Coolant must stay out where the power cable enters a servo motor, IP67, at up to about 90 C. A plastic cap, 23.4 x 27.4 with R1.5 corners, stands on a metal flat with its 0.8 mm skirt. Behind the skirt it leaves a rebate 1.5 high.

Measure from the cap's centre, Y toward the cable, heights from the flat. The cable, 7.5 across, leaves through the end wall at y = 13.7, its axis 7.8 high. The wall's notch has a radius of 5.4 and is open toward the flat; 2.4 mm of depth, measured at the flat, is free before the cable's anchor block. So that the cap leaves its mould, its outer walls lean inward by 2 degrees as they rise, and the notch's sides spread by 2 degrees each toward the flat. Two screw sleeves, 3.5 across, stand at x = ±8.2, y = -4.5. A plug, 13 x 4, passes into the motor at y = -8.7. A 6 mm earth lug must touch bare metal at (6, 1.6). Please allow for 50,000 a year.

Two leaks need closing, under the cap and round the cable. Separate seals would meet at a joint just where the notch opens, so I make gasket and grommet one moulding in NBR, which stands oil and coolant. It is threaded onto the cable when the harness is made.

The plate is 2 mm thick and pressed to 1.5 in the rebate; the skirt, standing on metal, sets that squeeze. Its outline stays 0.1 clear of the skirt. The grommet fills the 2.4 mm depth and is 0.25 larger in radius than the notch, so closing the cap presses it onto the jacket.

The middle is open, 17.6 x 20.4, for the cores. Lands remain round the two sleeve holes. A 14 x 5 slot clears the plug, and a 6.2 mm circle lets the earth lug lie on metal. The outer rim narrows to 1.6 mm behind the plug and to 0.85 beside the sleeves.

The part in CadQuery (millimetres):

```python
"""Power gasket."""

from math import cos, radians, sin, tan
import cadquery as cq

STACK_Z = 24.2
STACK_L = 48
BOBBIN_OUTER = (16.8, 8)
RING_T = 1.6
RING_Z = STACK_Z + STACK_L + BOBBIN_OUTER[1]
PHASE_SOCKET = (13.6, 3.8, 5.3)
PHASE_SOCKET_FOOT = 0.5
PHASE_Z = RING_Z + RING_T + PHASE_SOCKET_FOOT + PHASE_SOCKET[1] / 2
CAP_WALL = 2
CAP_DRAFT = 2
CAP_R = 1.5
CAP_POST_R = 2.9
SKIRT_W = 0.8
GASKET_T = 2
GASKET_PLAY = 0.1
GROMMET_SQUEEZE = 0.25
LIMITER = (3.5, 2.7, 10)
POWER_CAP = (23.4, 27.4, 15.8)
POWER_CAP_Z = 75.5
POWER_SCREWS = [(-8.2, -4.5), (8.2, -4.5)]
POWER_WAY, POWER_WAY_SIZE, POWER_OPENING = (0, POWER_CAP_Z - PHASE_Z), (14, 5), (17.6, 20.4)
EARTH_SCREW = (6, 1.6)
LUG_D = 6
POWER_CABLE_D = 7.5
POWER_ENTRY = dict(at=(0, POWER_CAP[1] / 2), cable=POWER_CABLE_D, height=7.8, arch=5.4, wall=2.4, roof=POWER_CAP[2] - CAP_WALL)


def polar(radius, angle):
    return radius * cos(radians(angle)), radius * sin(radians(angle))


def slope(length, angle):
    return length * tan(radians(angle))


def rounded_plate(width, length, radius):
    return (
        cq.Workplane("XY")
        .box(width, length, GASKET_T, centered=(True, True, False))
        .edges("|Z")
        .fillet(radius)
    )


def screw_bay(x, y, radius):
    """A U that opens to the cap's side."""
    return rounded_plate(20, 2 * radius, radius - 0.3).translate((x + (10 - radius) * x / abs(x), y, 0))


def arch(entry, depth, squeeze=0):
    """The cable's notch in the wall, open toward the motor."""
    radius, height = entry["arch"] + squeeze, entry["height"]
    (x, y), foot = polar(radius, CAP_DRAFT), radius / cos(radians(CAP_DRAFT)) + slope(height, CAP_DRAFT)
    return (
        cq.Workplane("XZ", origin=(*entry["at"], 0))
        .moveTo(-foot, 0)
        .lineTo(foot, 0)
        .lineTo(x, height + y)
        .threePointArc((0, height + radius), (-x, height + y))
        .close()
        .extrude(depth)
    )


def gasket_blank(size, entry, screws):
    """Gasket and grommet in one piece, so that no joint lies between the two seals. It is threaded on as the harness is made."""
    width, length = size
    inset = SKIRT_W + GASKET_PLAY
    cap = (
        cq.Workplane("XY")
        .placeSketch(cq.Sketch().rect(width, length).vertices().fillet(CAP_R))
        .extrude(entry["roof"], taper=CAP_DRAFT)
    )
    grommet = arch(entry, entry["wall"], GROMMET_SQUEEZE).intersect(cap)
    screw_holes = cq.Workplane("XY").pushPoints(screws).circle(LIMITER[0] / 2).extrude(GASKET_T)
    cable_hole = (
        cq.Workplane("XZ", origin=(*entry["at"], entry["height"]))
        .circle(entry["cable"] / 2)
        .extrude(entry["wall"])
    )
    return (
        rounded_plate(width - 2 * inset, length - 2 * inset, CAP_R - inset)
        .union(grommet)
        .cut(screw_holes)
        .cut(cable_hole)
    )


opening = rounded_plate(*POWER_OPENING, 2)
for x, y in POWER_SCREWS:
    opening = opening.cut(screw_bay(x, y, CAP_POST_R))
opening = (
    opening
    .union(cq.Workplane("XY").center(*POWER_WAY).slot2D(*POWER_WAY_SIZE).extrude(GASKET_T))
    .union(cq.Workplane("XY").center(*EARTH_SCREW).circle(LUG_D / 2 + GASKET_PLAY).extrude(GASKET_T))
)

result = gasket_blank(POWER_CAP[:2], POWER_ENTRY, POWER_SCREWS).cut(opening)
```
